A gas spring holds up the guard of a stapling station, and its upper ball stud needs a seat. The only member nearby is an upright slot profile, 30 mm wide and 110 mm long, with an 8 mm slot that takes M6 slot nuts.

Take the post's inner face and the slot's centreline as datum. For the right leverage the stud must stand 55 mm to the rear of that line. It has an M6 thread 10 mm long, and its ball sits 9 mm off the seat. Behind the seat a clear pane lies 13 mm back from the post's face.

The spring gives 250 N run out and more when pressed in; count on 350 N, roughly parallel to the post's face, in changing directions. The fitter sets the height along the slot when the guard is hung. Five a year.

With the stud 55 mm off the post, the spring tries to turn its seat round a single screw. Two M6 screws, 50 mm apart in the slot, resist that. The stud is 74 mm from the lower one, so at the worst angle the upper one takes 350 × 74 / 50 = about 520 N. They also let the fitter slide the plate to its height before he clamps it.

The plate is a flat bracket of 6 mm S235. One end follows the slot past both screws, and a slanted lower edge runs out to the stud, so the metal is deepest where the bending is greatest. At the stud the ball's offset twists it with 350 × 12 mm = 4.2 N·m. Across the 29 mm left beside the thread that is about 24 MPa.

The thickness gives the stud six turns of M6. Its tip comes out 4 mm behind and stays 9 mm clear of the pane.

Laser cutting gives the outline; then it is drilled, tapped and blackened.

CAD program (OpenSCAD, mm):

```openscad
// Stud plate, drawn lying flat: the post's face is z = 0, the upper screw is the origin, x points to the rear and y up the slot.

$fn = 96;

M6 = 6;
M6_CLEAR = 6.6;
STUD_REACH = 55;  // the stud's distance to the rear of the slot's centreline
STUD_PLATE_T = 6;  // the thickness
STUD_PLATE_SCREWS = [0, -50];  // the screws' places along the slot

edge = 12;
low = STUD_PLATE_SCREWS[1];
eps = 0.01;

function xy(c) = [c[0], c[1]];
function unit(v) = v / norm(v);

// The centre of the arc of radius r that rounds corner b between a and c.
function arc_centre(a, b, c, r) =
    let (u = unit(a - b), v = unit(c - b))
    b + r * (u + v) / abs(cross(u, v));

// A convex outline through corners [x, y, radius].
module outline(corners) {
    n = len(corners);
    hull()
        for (i = [0 : n - 1])
            translate(arc_centre(xy(corners[(i + n - 1) % n]), xy(corners[i]),
                                 xy(corners[(i + 1) % n]), corners[i][2]))
                circle(r = corners[i][2]);
}

module through_hole(x, y, d) {
    translate([x, y, -eps])
        cylinder(d = d, h = STUD_PLATE_T + 2 * eps);
}

difference() {
    linear_extrude(STUD_PLATE_T)
        outline([
            [-edge, edge, 4],
            [-edge, low - edge, 4],
            [edge, low - edge, 4],
            [STUD_REACH + edge, -edge, 8],
            [STUD_REACH + edge, edge, 8]
        ]);

    // the stud's thread
    through_hole(STUD_REACH, 0, M6);

    // the screws' clearance holes
    for (y = STUD_PLATE_SCREWS)
        through_hole(0, y, M6_CLEAR);
}
```
